Each arm of a racing quadcopter has two layers. This is the upper one, and the motor sits on it. Sizes in mm from the main bolt's axis, x outward along the arm.

- It fills a gap of 8 between the lower layer and a steel plate. The plate's ear is 12.5 wide and ends at x = 23.5.
- M5 bolt at x = 0, M4 screw at 18.5.
- Locating pins from below, slotted spring pins for holes of 3: one enters 7.5 at x = 9.5, one enters 4 at x = 87.
- Motor axis at x = 98: four M3 screws on circles of 16 to 19, at 45° to the arm; 7 free for the shaft's end; bell 34 across.
- Loads at the motor: 18 N up, 500 N sideways in a crash, both shared equally with the lower layer.
- The bell should not be the first thing to hit a wall.
- Block little of the propeller's air.
- Outdoors; 400 a year.

The crash load decides the beam. Half of 500 N acts 74.5 mm from the ear's end; an 8 x 8 mm section has 85.3 mm³, so the stress is 250 x 74.5 / 85.3 = 218 MPa. Aluminium 7075-T6 yields at about 460 MPa, so the beam can stay at 8 mm and shade little of the disc.

The piece is milled from plate, with holes, slots and outline from one zero, then anodised. The root has the ear's 12.5 mm width and runs into the beam through 3.5 mm radii. A 0.3 mm chamfer on the upper edges leads it in under the plate.

Four slots, 3.2 mm wide, take every screw circle from 16 to 19 mm. Two prongs reach 25 mm from the motor axis at 45°. Their tips stand 18.6 mm out along the arm and to each side, against 17 mm for the bell, so a flat wall meets them before the bell while the aircraft is level. In a lean they do not guard it: with the bell's upper edge about 18 mm above the arm, it leads the prongs once the aircraft leans toward a wall square to the arm by more than atan(1.6 / 18) = 5°. The arm stands 24° off the aircraft's cross axis, so a wall dead ahead is 21° off a prong, which reaches 23.6 mm toward it; there the limit is atan(6.6 / 18) = 20°. Fast flight, at the 45° to which the camera is tilted, is past both. Only the propeller's blades are then ahead of the bell, so the need is missed.

The prongs must grow. At 45° of lean they need to reach 17 + 18 x tan 45° = 35 mm toward a wall ahead; with PRONG_L at 40 they reach 37.6 mm. That adds about 5 g to each arm and shades 1% more of a 7-inch propeller's disc. Toward a wall square to the arm they then guard the bell up to 34° only.

The tip pin's hole is blind, 5 mm deep, which keeps the motor's seat whole.

The model, in CadQuery:

```python
"""Upper arm. Carries the motor; while the aircraft is level, two prongs take a crash before the bell does."""

import math
import cadquery as cq

M5_CLEAR = 5.2
M4_CLEAR = 4.2
M3_CLEAR = 3.2
PIN_D = 3
LEAD_IN = 0.4
ARM_L = 98  # main bolt to rotor axis
EAR_PITCH = 18.5  # main bolt to ear screw
LAYER_T = 8
BEAM_W = 8
ROOT_W, ROOT_L, ROOT_R = 12.5, 23.5, 2.5  # the plates' ears have the same outline
SHOULDER_R = 3.5  # a little over the radius of the cutter that finishes the outline
EDGE_BREAK = 0.3  # leads a root in between the plates
ROOT_PIN_X, TIP_PIN_X, TIP_PIN_DEPTH = 9.5, 87, 5  # two pins keep the layers' motor slots in line
MOTOR_PCD = (16, 19)  # four M3 screws of a 22xx to 28xx outrunner
SHAFT_HOLE_D = 7  # clears a 2806.5 motor's shaft end
LOBE_R, LOBE_SLOPE = 4.4, 55
PAD_WAIST, PAD_FILLET = 7.4, 4
PRONG_L, PRONG_TIP_W, PRONG_R = 25, 5, 2.5


def polar(start, angle, along, across=0):
    """The point that lies along a heading from start, and across it to the left."""
    c, s = math.cos(math.radians(angle)), math.sin(math.radians(angle))
    return (start[0] + along * c - across * s, start[1] + along * s + across * c)


def meet(a, heading_a, b, heading_b):
    """Where the lines through a and b cross."""
    dx, dy = polar((0, 0), heading_b, 1)
    run = ((b[0] - a[0]) * dy - (b[1] - a[1]) * dx) / math.sin(math.radians(heading_b - heading_a))
    return polar(a, heading_a, run)


def rounded_plate(corners, thickness):
    """A plate through (point, radius) corners."""
    plate = cq.Workplane("XY").polyline([point for point, _ in corners]).close().extrude(thickness)
    for point, radius in corners:
        if radius:
            corner = cq.selectors.NearestToPointSelector((*point, thickness / 2))
            plate = plate.edges(corner).fillet(radius)
    return plate


def about_x(half):
    """The corners on the +y side, and then their mirror images."""
    return half + [((x, -y), r) for (x, y), r in reversed(half) if abs(y) > 1e-6]


ROOT_PIN, TIP_PIN = (ROOT_PIN_X, 0), (TIP_PIN_X, 0)
ROOT_HOLES = [(M5_CLEAR, (0, 0)), (M4_CLEAR, (EAR_PITCH, 0)), (PIN_D, ROOT_PIN)]
MOTOR = (ARM_L, 0)
INNER_SLOTS, OUTER_SLOTS = (135, 225), (315, 45)
LOBE = polar(MOTOR, INNER_SLOTS[0], MOTOR_PCD[1] / 2)
LOBE_FLANK = polar(LOBE, LOBE_SLOPE, 0, LOBE_R)
NECK = meet(LOBE_FLANK, LOBE_SLOPE, (0, BEAM_W / 2), 0)


def layer_hole(d, place, thickness):
    """The way of a screw or pin through a layer, with a lead-in at each end."""
    r = d / 2
    return (
        cq.Workplane("XZ")
        .polyline([
            (0, 0),
            (r + LEAD_IN, 0),
            (r, LEAD_IN),
            (r, thickness - LEAD_IN),
            (r + LEAD_IN, thickness),
            (0, thickness),
        ])
        .close()
        .revolve(360, (0, 0, 0), (0, 1, 0))
        .translate((*place, 0))
    )


def root_plate():
    """Square at the ear's end, round about the main bolt."""
    return (
        cq.Workplane("XY")
        .box(ROOT_L, ROOT_W, LAYER_T, centered=(False, True, False))
        .edges("|Z and >X")
        .fillet(ROOT_R)
        .union(cq.Workplane("XY").circle(ROOT_W / 2).extrude(LAYER_T))
    )


def arm_plate(tip):
    """Root, beam and the given corners of the motor end."""
    beam = about_x(tip + [(NECK, PAD_FILLET), ((EAR_PITCH, BEAM_W / 2), 0)])
    return (
        root_plate()
        .union(rounded_plate(beam, LAYER_T))
        .edges("|Z")
        .filter(lambda e: abs(abs(e.Center().y) - BEAM_W / 2) < 1e-3 and e.Center().x < ROOT_L)
        .fillet(SHOULDER_R)
    )


waist = polar(MOTOR, 90, PAD_WAIST)
to_lobe = math.degrees(math.atan2(LOBE[1] - waist[1], LOBE[0] - waist[0]) - math.asin(LOBE_R / math.dist(LOBE, waist)))
tip = [
    (polar(MOTOR, 0, PAD_WAIST), PAD_FILLET),
    *[(polar(MOTOR, OUTER_SLOTS[1], PRONG_L, side * PRONG_TIP_W / 2), PRONG_R) for side in (-1, 1)],
    (waist, PAD_FILLET),
    (meet(waist, to_lobe, LOBE_FLANK, LOBE_SLOPE), LOBE_R),
]
motor_slots = (
    cq.Workplane("XY", origin=(*MOTOR, 0))
    .polarArray(sum(MOTOR_PCD) / 4, OUTER_SLOTS[1], 360, 4)
    .slot2D((MOTOR_PCD[1] - MOTOR_PCD[0]) / 2 + M3_CLEAR, M3_CLEAR)
    .extrude(LAYER_T)
)
shaft_hole = cq.Workplane("XY", origin=(*MOTOR, 0)).circle(SHAFT_HOLE_D / 2).extrude(LAYER_T)

arm = arm_plate(tip).faces(">Z").edges().chamfer(EDGE_BREAK)
arm = arm.cut(motor_slots).cut(shaft_hole)
for d, place in ROOT_HOLES:
    arm = arm.cut(layer_hole(d, place, LAYER_T))
arm = (
    arm.faces("<Z")
    .workplane(origin=(*TIP_PIN, 0))
    .cskHole(PIN_D, PIN_D + 2 * LEAD_IN, 90, TIP_PIN_DEPTH)
)

result = arm
```
